An air muscle straightens the exoskeleton's knee by pulling on a crank pin. You are designing that pin; 40 a year.

The pin stands square on a 5 mm steel cheek plate with a 12.2 mm hole. The plate's other face lies against the wearer's knee, so nothing may project there. The muscle ends in a rod end whose ball has an 8 mm bore, is 12 mm wide and 15.88 mm in diameter. The ball's centre lies 13 mm from the plate's near face. The ball must be clamped, while the eye round it swings through the knee's 80 degrees and tilts a little. The clamping nut is an M8 lock nut, 9.2 mm high, on the far side.

The muscle pulls with up to 1,540 N, square to the pin. The joint lies open between the leg's covers and is used indoors.

Taking the pull as a side load on a cantilever sets the diameters. At the plate's face the moment is 1,540 N × 13 mm = 20 N m, which gives 118 N/mm² in a 12 mm body. Where the pin steps down to 8 mm, 6 mm from the ball's centre, it is 184 N/mm². S355 carries both, and it can be welded into the cheek and ground flush on the knee's side. The weld that holds the pin is a 3 mm fillet round its body on the ball's side, with 84 N/mm² in its throat. The 0.5 mm chamfer on the knee's side keeps too little weld after grinding to hold it alone.

The shoulder that the ball is drawn against is 10.4 mm across. That is the size of the ball's flat face, so the eye can tilt without touching it. A short cone then leads to the full 12 mm.

The M8 thread runs 1 mm into the ball's bore, so the nut clamps the ball before it runs out of thread. Its pull adds to the bending at the step, so it is tightened by only 8 N m beyond its running torque. That gives about 5 kN, or 100 N/mm² in the 8 mm section, and 284 N/mm² in all, which S355 still carries. The 25 N m that suits an M8 bolt of class 8.8 would overstretch the thread. The end stands 1.8 mm past the lock nut. The pin is 35 mm long and turned from bar in one piece.

CAD program (CadQuery, mm):

```python
"""Knee lever pin; from the ball's centre, with z toward the cheek plate."""

import cadquery as cq

HOLDER_X, CHEEK_T = 13, 5  # from the ball's centre to the cheek plate's near face; the plate's thickness
STOP_D = 12  # the pin's body

ROD_END_FEMALE_D = 8  # bore in the ball (H7)
ROD_END_FEMALE_B = 12  # ball width
LEVER_PIN_END = -ROD_END_FEMALE_B / 2 - 11


def lever_pin_profile():
    """Carries a knee muscle's rod end, whose ball a nut draws against its shoulder."""
    ball, seat, body, top = ROD_END_FEMALE_B / 2, ROD_END_FEMALE_D / 2, STOP_D / 2, HOLDER_X + CHEEK_T
    return [(0, LEVER_PIN_END), (seat - 1, LEVER_PIN_END), (seat, LEVER_PIN_END + 1), (seat, ball), (5.2, ball), (body, ball + 2), (body, top - 0.5), (body - 0.5, top), (0, top)]


profile = lever_pin_profile()

result = cq.Workplane("XZ").polyline(profile).close().revolve(360, (0, 0, 0), (0, 1, 0))
```
